Middle of a waterproof servo's shell. It carries the motor, which sheds 1.9 W, and three gear axes. x counts from mid-length, z from the servo's underside, in mm.

- Covers: joints at z 2.5 and 20, 0.6 O-rings, M1.6 screws at (±12.9, ±5.25). Top opening and bottom plug are round-ended about x ±7, radius 6.05 and 6.03.
- Motor: 12 across, x 6.9, face at z 16.9, nose 4 x 0.5, screws at y ±3.9; pinion 3.26 across, to z 19.75.
- Output bearing: 7 across, x -7, z 16.6 to 18.6.
- Bushes, pressed in: x 0.6, 2.52 across, z 17.3 to 18.6; x 6.9, 2.02 across, z 19.9 to 20.8.
- Wheel about x 0.6: 10.44 across, z 18.9 to 19.7.
- Hood over x 6.9: bore 5.1.
- Sensor board: top z 13.9, M1.6 at (-2.1, ±3.6).
- Lead's rubber neck: -x end, z 4.4, 5.64 x 2.44.

Room 30 x 16. Yearly 1,500.

Heat and accurate gear centres decide this piece, so it is milled from 6061-T6. The motor stands in a 12.05 mm pocket, which leaves 0.98 mm of wall in a 14 mm width.

The deck above the motor is 1.7 mm thick. The bush and bearing seats open upward, so one set-up cuts them and holds their centres. The bearing seat is 6.99 mm and grips the ring.

One bush has to sit over the motor pinion. A tower 4.7 mm across carries it and leaves 0.2 mm inside the hood. Its side is slotted, so that the 10.44 mm wheel reaches the pinion.

The upper spigot has a groove at its foot for the O-ring. The lower joint has a rebate 0.45 mm deep, which squeezes its ring by a quarter. The screw holes pass outside both rings. The lead's port is 5.4 x 2.2 mm and squeezes the rubber by 0.12 mm a side. Five shallow grooves cross each end.

CAD program (FreeCAD, mm):

```python
"""Middle case."""

import math

import FreeCAD as App
import Part
from FreeCAD import Vector

LENGTH, WIDTH, CORNER = 29.5, 14, 1
Z_BASE = 2.5
Z_DECK = 20
X_OUT = -7  # output axis
GROOVES, GROOVE_Z, GROOVE_PITCH = 5, 6.1, 2.85
GROOVE_FLOOR, GROOVE_DEPTH, GROOVE_X = 0.5, 0.35, 13
GROOVE_WIDTH = GROOVE_FLOOR + 2 * GROOVE_DEPTH
GROOVE_RUNOUT = 3  # the ends run out on the cutter's radius
SCREW_X = 12.9
SCREW_Y = 5.25
SCREW_D = 1.6
SCREW_CLEAR = 1.7
ROOM_R, ROOM_X = 6.05, 7  # round-ended
SPIGOT_R, RIM_R, SPIGOT_H, LEAD_IN = 6.03, 5.4, 1.1, 0.2
JOINT_CORD, RING_SEAT_R, REBATE_R, REBATE_H = 0.6, 5.9, 6.7, 0.45
Z_FLOOR = 18.6
Z_MOUTH, BAY_X, BAY_CORNER, WINDOW_WIDTH = 4.2, 0.4, 2.5, 6.4  # electronics bay
Z_LEDGE, Z_WELL, WELL_D = 13.9, 16.1, 9.4  # seat of the sensor board
# module 0.3 is the finest hob
MOTOR_PINION = dict(module=0.3, teeth=8, shift=0.6, addendum=0.83, thinning=0.06)
FIRST_WHEEL = dict(module=0.3, teeth=34, shift=-0.6, addendum=1, thinning=0.06)
SECOND_PINION = dict(module=0.3, teeth=8, shift=0.6, addendum=0.83, thinning=0.04)
THIRD_WHEEL = dict(module=0.3, teeth=34, shift=-0.6, addendum=1, thinning=0.1)
THIRD_PINION = dict(module=0.4, teeth=9, shift=0.6, addendum=0.85, thinning=0.05)
OUTPUT_WHEEL = dict(module=0.4, teeth=29, shift=-0.6, addendum=0.9, thinning=0.06)


def centres(pinion, wheel):
    return pinion["module"] * (pinion["teeth"] + wheel["teeth"]) / 2


def tip_d(gear):
    return gear["module"] * (gear["teeth"] + 2 * gear["shift"] + 2 * gear["addendum"])


X_MIDDLE = X_OUT + centres(THIRD_PINION, OUTPUT_WHEEL)
X_END = X_MIDDLE + centres(SECOND_PINION, THIRD_WHEEL)
X_MOTOR = X_MIDDLE + centres(MOTOR_PINION, FIRST_WHEEL)
# for the third and the second gear
LARGE_BUSH = dict(bore=1.5, seat=2.5, length=1.3, flange=3.2)
SMALL_BUSH = dict(bore=1, seat=2, length=0.9, flange=2.6)
SEAT_LEAD_IN = 0.1
SEAT_SPARE = 0.05
TOWER_D, Z_TOWER, TOWER_GAP = 4.7, 20.8, 0.15  # carries a bush over the motor pinion
PINION_POCKET_D, Z_PINION_POCKET = 3.5, Z_TOWER - SMALL_BUSH["length"]
LOWER_BEARING = dict(bore=4, outside=7, width=2, inner=4.8, outer=6.2)
LOWER_SEAT_D = 6.99
Z_MOTOR = 16.9
MOTOR_SEAT_D = 12.05
NOSE_SEAT_D = 4.2
NOSE_SEAT_H = 0.7
MOTOR_SCREW_Y = 3.9
SENSOR_SCREW_X, SENSOR_SCREW_Y = 4.9, 3.6
Z_LEAD = 4.4
PORT_W = 5.4
PORT_H = 2.2
PORT_CORNER = 0.8
CORNER_SCREWS = [(sx * SCREW_X, sy * SCREW_Y) for sx in (-1, 1) for sy in (-1, 1)]
MOTOR_SCREWS = [(X_MOTOR, side * MOTOR_SCREW_Y) for side in (-1, 1)]
SENSOR_SCREWS = [(X_OUT + SENSOR_SCREW_X, side * SENSOR_SCREW_Y) for side in (-1, 1)]
BUSH_SEATS = [(LARGE_BUSH, X_MIDDLE, Z_FLOOR), (SMALL_BUSH, X_END, Z_TOWER)]  # bush, x and height of the seat's mouth; both open upward
GROOVE_LEVELS = [GROOVE_Z + k * GROOVE_PITCH for k in range(GROOVES)]
OVER = App.Rotation(Vector(1, 0, 0), 180)


def prism(pieces, z, height):
    """Upright solid on an outline of lines (two points) and arcs (three points)."""
    edges = []
    for piece in pieces:
        points = [Vector(x, y, z) for x, y in piece]
        curve = Part.LineSegment(*points) if len(points) == 2 else Part.Arc(*points)
        edges.append(curve.toShape())
    return Part.Face(Part.Wire(edges)).extrude(Vector(0, 0, height))


def room(radius, z, height):
    """The round-ended shape that room, spigots and rebates share."""
    return prism([
        ((-ROOM_X, -radius), (ROOM_X, -radius)),
        ((ROOM_X, -radius), (ROOM_X + radius, 0), (ROOM_X, radius)),
        ((ROOM_X, radius), (-ROOM_X, radius)),
        ((-ROOM_X, radius), (-ROOM_X - radius, 0), (-ROOM_X, -radius)),
    ], z, height)


def port():
    """The lead's port through the end wall."""
    block = Part.makeBox(X_OUT + LENGTH / 2, PORT_W, PORT_H, Vector(-LENGTH / 2, -PORT_W / 2, Z_LEAD - PORT_H / 2))
    return block.makeFillet(PORT_CORNER, [e for e in block.Edges if e.BoundBox.XLength > 1 and e.BoundBox.YLength < 0.01 and e.BoundBox.ZLength < 0.01])


def bay():
    """Electronics bay under the output."""
    x, y = BAY_X - BAY_CORNER, ROOM_R - BAY_CORNER  # centre of the corner's arc
    d = BAY_CORNER * math.sqrt(0.5)
    return prism([
        ((X_OUT, -ROOM_R), (x, -ROOM_R)),
        ((x, -ROOM_R), (x + d, -y - d), (BAY_X, -y)),
        ((BAY_X, -y), (BAY_X, y)),
        ((BAY_X, y), (x + d, y + d), (x, ROOM_R)),
        ((x, ROOM_R), (X_OUT, ROOM_R)),
        ((X_OUT, ROOM_R), (X_OUT - ROOM_R, 0), (X_OUT, -ROOM_R)),
    ], Z_BASE, Z_LEDGE - Z_BASE)


def groove_cutter():
    """What one groove takes from the +x end: across the end, round both corners and out on the cutter's radius."""
    flank, floor_y = GROOVE_DEPTH + 0.1, WIDTH / 2 - GROOVE_DEPTH
    half = GROOVE_FLOOR / 2 + flank
    floor_x, corner = LENGTH / 2 - GROOVE_DEPTH, CORNER - GROOVE_DEPTH
    x, y = floor_x - corner, floor_y - corner  # centre of the corner's arc
    d = corner * math.sqrt(0.5)
    end_y = floor_y + GROOVE_RUNOUT  # centre of the run-out
    r = GROOVE_RUNOUT * math.sqrt(0.5)
    near, far, side = GROOVE_X - GROOVE_RUNOUT, GROOVE_X + 3 * GROOVE_RUNOUT, floor_y + 3 * GROOVE_RUNOUT
    cutter = prism([
        ((near, -side), (far, -side)),
        ((far, -side), (far, side)),
        ((far, side), (near, side)),
        ((near, side), (near, end_y)),
        ((near, end_y), (GROOVE_X - r, end_y - r), (GROOVE_X, floor_y)),
        ((GROOVE_X, floor_y), (x, floor_y)),
        ((x, floor_y), (x + d, y + d), (floor_x, y)),
        ((floor_x, y), (floor_x, -y)),
        ((floor_x, -y), (x + d, -y - d), (x, -floor_y)),
        ((x, -floor_y), (GROOVE_X, -floor_y)),
        ((GROOVE_X, -floor_y), (GROOVE_X - r, -end_y + r), (near, -end_y)),
        ((near, -end_y), (near, -side)),
    ], -half, 2 * half)
    cutter = cutter.makeChamfer(flank, [e for e in cutter.Edges if abs(abs(e.CenterOfMass.z) - half) < 0.01])
    for end in (end_y, -end_y):  # both ends are square
        cutter = cutter.fuse(Part.makeCylinder(GROOVE_RUNOUT, GROOVE_WIDTH, Vector(GROOVE_X, end, -GROOVE_WIDTH / 2)))
    return cutter.removeSplitter()


def bush_seat(bush):
    """Its mouth lies at z = 0, and it points up."""
    seat = Part.makeCylinder(bush["seat"] / 2, bush["length"] + SEAT_SPARE)
    return seat.fuse(Part.makeCone(bush["seat"] / 2 + SEAT_LEAD_IN, bush["seat"] / 2, SEAT_LEAD_IN))


def spigot(z):
    """The rim that centres the next case piece before that touches the O-ring in its groove."""
    rim = room(SPIGOT_R, z + JOINT_CORD, SPIGOT_H - JOINT_CORD)
    rim = rim.makeChamfer(LEAD_IN, [e for e in rim.Edges if abs(e.CenterOfMass.z - z - SPIGOT_H) < 0.01])
    rim = rim.fuse(room(RING_SEAT_R, z, JOINT_CORD))
    return rim.cut(room(RIM_R, z, SPIGOT_H))


cutter = groove_cutter()
case = Part.makeBox(LENGTH, WIDTH, Z_DECK - Z_BASE, Vector(-LENGTH / 2, -WIDTH / 2, Z_BASE))
case = case.makeFillet(CORNER, [e for e in case.Edges if e.BoundBox.ZLength > 1])
for z in GROOVE_LEVELS:
    for angle in (0, 180):
        case = case.cut(cutter.rotated(Vector(0, 0, 0), Vector(0, 0, 1), angle).translated(Vector(0, 0, z)))

# Deck: spigot, sunk floor, and the tower with a slot for the first wheel
case = case.fuse(spigot(Z_DECK)).removeSplitter()
case = case.cut(room(RIM_R, Z_FLOOR, Z_DECK - Z_FLOOR))
case = case.fuse(Part.makeCylinder(TOWER_D / 2, Z_TOWER - Z_FLOOR, Vector(X_END, 0, Z_FLOOR))).removeSplitter()
case = case.cut(Part.makeCylinder(tip_d(FIRST_WHEEL) / 2 + TOWER_GAP, Z_PINION_POCKET - Z_FLOOR, Vector(X_MIDDLE, 0, Z_FLOOR)))

# Seats of the lower bushes and the lower bearing
for bush, x, z in BUSH_SEATS:
    case = case.cut(bush_seat(bush).transformed(App.Placement(Vector(x, 0, z), OVER).toMatrix()))
case = case.cut(Part.makeCylinder(LOWER_BEARING["outer"] / 2, Z_FLOOR - Z_WELL, Vector(X_OUT, 0, Z_WELL)))
case = case.cut(Part.makeCylinder(LOWER_SEAT_D / 2, LOWER_BEARING["width"], Vector(X_OUT, 0, Z_FLOOR - LOWER_BEARING["width"])))
case = case.cut(Part.makeCone(LOWER_SEAT_D / 2, LOWER_SEAT_D / 2 + LEAD_IN, LEAD_IN, Vector(X_OUT, 0, Z_FLOOR - LEAD_IN)))

# From below: rebate, mouth, electronics bay, sensor well and the motor's pocket
case = case.cut(room(REBATE_R, Z_BASE, REBATE_H))
case = case.cut(room(ROOM_R, Z_BASE, Z_MOUTH - Z_BASE))
case = case.cut(bay())
# The bay's window into the motor's pocket
case = case.cut(Part.makeBox(X_MOTOR - X_OUT, WINDOW_WIDTH, Z_LEDGE - Z_BASE, Vector(X_OUT, -WINDOW_WIDTH / 2, Z_BASE)))
case = case.cut(Part.makeCylinder(WELL_D / 2, Z_WELL - Z_LEDGE, Vector(X_OUT, 0, Z_LEDGE)))
for d, top in ((MOTOR_SEAT_D, Z_MOTOR), (NOSE_SEAT_D, Z_MOTOR + NOSE_SEAT_H), (PINION_POCKET_D, Z_PINION_POCKET)):
    case = case.cut(Part.makeCylinder(d / 2, top - Z_BASE, Vector(X_MOTOR, 0, Z_BASE)))

# Port for the grommet
case = case.cut(port())

# Screw holes
for x, y in CORNER_SCREWS:
    case = case.cut(Part.makeCylinder(SCREW_CLEAR / 2, Z_DECK - Z_BASE, Vector(x, y, Z_BASE)))
for x, y in MOTOR_SCREWS:
    case = case.cut(Part.makeCylinder(SCREW_CLEAR / 2, Z_FLOOR - Z_MOTOR, Vector(x, y, Z_MOTOR)))
for x, y in SENSOR_SCREWS:
    case = case.cut(Part.makeCylinder(SCREW_D / 2, Z_FLOOR - Z_LEDGE, Vector(x, y, Z_LEDGE)))

result = case.removeSplitter()
Part.show(result)
```
